- Job: carries a prosthetic hand and lets it turn on the forearm. Pull to survive: 500 N along the axis.
- Datum: the wrist axis and the plate's hand-side face. x runs to the elbow, y out of the palm, z to the index finger.
- Hand covers: 44.9 mm bore round the plate.
- Chassis foot on the datum face: two M3 threads at y -6.5, z ±13.4, each in a 4.96 mm boss 1 mm high.
- Thumb pivot: bush of 5 mm outside, at y 9.5, z 15.5. A 2 mm stop pin circles it at 4.8 mm radius, stands 1.5 mm past the datum face and must stop after 90°, at 173° and 263° from y toward z.
- Forearm: 20 mm bush from x 5 to 15.5, then a 1.52 mm washer and a 5 mm lock ring, M20 x 1.
- A phenolic friction ring, 34.2 to 41.4 mm, rubs on the elbow-side face at x 4.
- A 3 mm wrist stop pin sits at 14.3 mm radius, -30°.
- A 10 mm connector lies on the axis and needs to float.
- Sweat; 200 a year.

Flange and spindle must run true to each other, so I turn them in one chucking from 7075 bar and mill the rest. Hard anodising gives the friction ring and the bush a surface that aluminium alone can't.

The flange is 44.7 mm across and 4 mm thick, which fills the covers' bore and ends where the friction ring rubs. The spindle runs at 19.96 mm in its bush. An 18.5 mm relief lets the threading tool run out, and M20 x 1 follows to x 22.5, just past the lock ring. An 11 mm bore leaves the connector 0.5 mm all round. At the relief 500 N gives only 500 / 174 = 3 MPa; connector and thread set the diameter, not strength.

The thumb's stop is a groove 2.6 mm wide and 2 mm deep, milled straight into the face, so its two ends need no extra pieces. Flat-bottomed 5 mm pockets take the chassis bosses and their shear. The M3 heads are countersunk just below the face, because the friction ring slides over their edges.

The part in build123d (millimetres):

```python
"""Wrist plate. Its hand-side face, the brief's datum, lies at x = -4.5 here: add 4.5 to an x of the program to get the brief's."""

import math
from collections import namedtuple
from build123d import *

X = Vector(1, 0, 0)


def polar(radius, angle):
    return Vector(radius * math.cos(math.radians(angle)), radius * math.sin(math.radians(angle)))


Drilling = namedtuple("Drilling", "at way d depth kind end sink pitch", defaults=("drill", 0, 0, 0))
COARSE = {1.6: 0.35, 2: 0.4, 2.5: 0.45, 3: 0.5, 4: 0.7}
RUN = 0.04  # taken off a shaft that runs or slips in its hole
LEAD_IN = 0.3
DOWEL = 2
BIG_DOWEL = 3
BIG_DOWEL_SEAT = 2.99
M3_CLEAR = 3.4
M3_SINK = 6.8
FOOT_PILOT = 5
PILOT_H = 1
SWING_AXIS = Vector(0, 9.5, 15.5)
SWING_ENDS = (-7, 83)
TRUNNION_BUSH = (BIG_DOWEL + 0.1, 5, 3.8, 6.4, 0.6)
SWING_STOP = 4.8
SEAM = 0.5
FOOT_SCREWS = [(-6.5, 13.4), (-6.5, -13.4)]  # y, z
PLATE_D, PLATE_T = 44.7, 4
SPINDLE_D = 20
SPINDLE_RELIEF = 18.5
SPINDLE_END = 18
COUPLING_T = 10.5
WRIST_STOP = 14.3
WRIST_STOP_ANGLE = -30
COAX_BED = 11  # the socket floats in soft polyurethane sealant, and centres itself on the plug


def arcs_and_lines(spans):
    """A face bounded by arcs (start, middle, end) and the straight lines between them."""
    edges = []
    for (start, middle, end), (following, _, _) in zip(spans, spans[1:] + spans[:1]):
        if (end - start).length > 1e-6:
            edges.append(Edge.make_three_point_arc(start, middle, end))
        if (following - end).length > 1e-6:
            edges.append(Edge.make_line(end, following))
    face = Face(Wire(edges))
    return face if face.normal_at().Z > 0 else -face


def arc_slot(centre, radius, first, last, width):
    """A round-ended slot along an arc, anticlockwise from the first angle to the last."""
    middle = lambda angle: centre + polar(radius, angle)
    side = lambda r, angles: tuple(centre + polar(r, a) for a in angles)
    end = lambda angle, start: tuple(middle(angle) + polar(width / 2, angle + start + a) for a in (0, 90, 180))
    return arcs_and_lines([side(radius + width / 2, steps(first, last, 2)), end(last, 0), side(radius - width / 2, steps(last, first, 2)), end(first, 180)])


def prism(face, start, end, plane=Plane.XY):
    """The face, drawn on the plane, from start to end along the plane's normal."""
    return Solid.extrude(plane.offset(start) * face, plane.z_dir * (end - start))


def half_section(*steps):
    """The section of a round piece about Z, from its corners (diameter, z)."""
    return Face(Wire.make_polygon([(d / 2, 0, z) for d, z in steps]))


def pitch_of(hole):
    return hole.pitch or COARSE[hole.d]


def pilot_of(hole):
    """Diameter and depth of the drill that goes ahead of a tap, reamer or boring head."""
    if hole.kind == "tap":
        return round(hole.d - pitch_of(hole), 2), hole.depth + 2 * pitch_of(hole) * bool(hole.end)
    if hole.kind == "ream":
        return round(hole.d - (0.1 if hole.d <= 3 else 0.2), 1), hole.depth + 0.55 * bool(hole.end)
    return hole.d - 0.5 * (hole.kind == "bore"), hole.depth


def drill(holes):
    """Cuts the holes into the part that is being built."""
    for hole in holes:
        mouth = [(hole.sink, 0), (hole.d, (hole.sink - hole.d) / 2)] if hole.sink else [(hole.d, 0)]
        d, depth = pilot_of(hole) if hole.end else (hole.d, hole.depth)
        ahead = [(d, hole.depth), (d, depth)] if depth > hole.depth else []
        point = d / 2 / math.tan(math.radians(hole.end / 2)) if 0 < hole.end < 180 else 0
        section = half_section((0, 0), *mouth, (hole.d, hole.depth), *ahead, (0, depth + point))
        add(Plane(hole.at, z_dir=hole.way) * Solid.revolve(section, 360, Axis.Z), mode=Mode.SUBTRACT)


def steps(start, end, count):
    return [start + (end - start) * k / count for k in range(count + 1)]


PLATE_FACE = -SEAM - PLATE_T
ALONG_X = Plane.YZ  # sections (diameter, x) turn about the arm's axis
COUPLING_END = SEAM + COUPLING_T
THREAD_X = COUPLING_END + 2


def round_x(radius, angle, x=0):
    """A point round the x axis, the angle counted from y toward z."""
    return Vector(x, *tuple(polar(radius, angle))[:2])


def stop_groove(centre, radius, first, last, pin, depth):
    """A groove round a point of a face across the arm, 0.6 wider than the pin, whose ends stop it at those angles."""
    short = math.degrees(0.28 / radius)
    return prism(arc_slot(Vector(centre.Y, centre.Z), radius, first + short, last - short, pin + 0.6), centre.X, centre.X + depth, Plane.YZ)


def swing_groove():
    return stop_groove(SWING_AXIS + X * PLATE_FACE, SWING_STOP, *(180 + end for end in SWING_ENDS), DOWEL, 2)


PLATE_STEPS = [(SPINDLE_D - 1.4, SPINDLE_END), (SPINDLE_D, SPINDLE_END - 0.7), (SPINDLE_D, THREAD_X), (SPINDLE_RELIEF, THREAD_X), (SPINDLE_RELIEF, COUPLING_END),
               (SPINDLE_D - RUN, COUPLING_END), (SPINDLE_D - RUN, -SEAM), (PLATE_D - 2 * LEAD_IN, -SEAM), (PLATE_D, -SEAM - LEAD_IN), (PLATE_D, PLATE_FACE)]
PLATE_HOLES = [
    Drilling(SWING_AXIS + X * PLATE_FACE, X, TRUNNION_BUSH[1], PLATE_T, "ream", sink=TRUNNION_BUSH[1] + LEAD_IN),
    Drilling(round_x(WRIST_STOP, WRIST_STOP_ANGLE, PLATE_FACE), X, BIG_DOWEL_SEAT, PLATE_T, "ream", sink=BIG_DOWEL + LEAD_IN),
    *[Drilling((PLATE_FACE, y, z), X, FOOT_PILOT, PILOT_H + 0.1, "flat") for y, z in FOOT_SCREWS],
    *[Drilling((-SEAM, y, z), -X, M3_CLEAR, PLATE_T, sink=M3_SINK) for y, z in FOOT_SCREWS],
]

with BuildPart() as part:  # the spindle ends in M20 x 1
    revolve(ALONG_X * half_section((COAX_BED, SPINDLE_END), *PLATE_STEPS, (COAX_BED, PLATE_FACE)), Axis.X)
    add(swing_groove(), mode=Mode.SUBTRACT)
    drill(PLATE_HOLES)

result = part.part
```
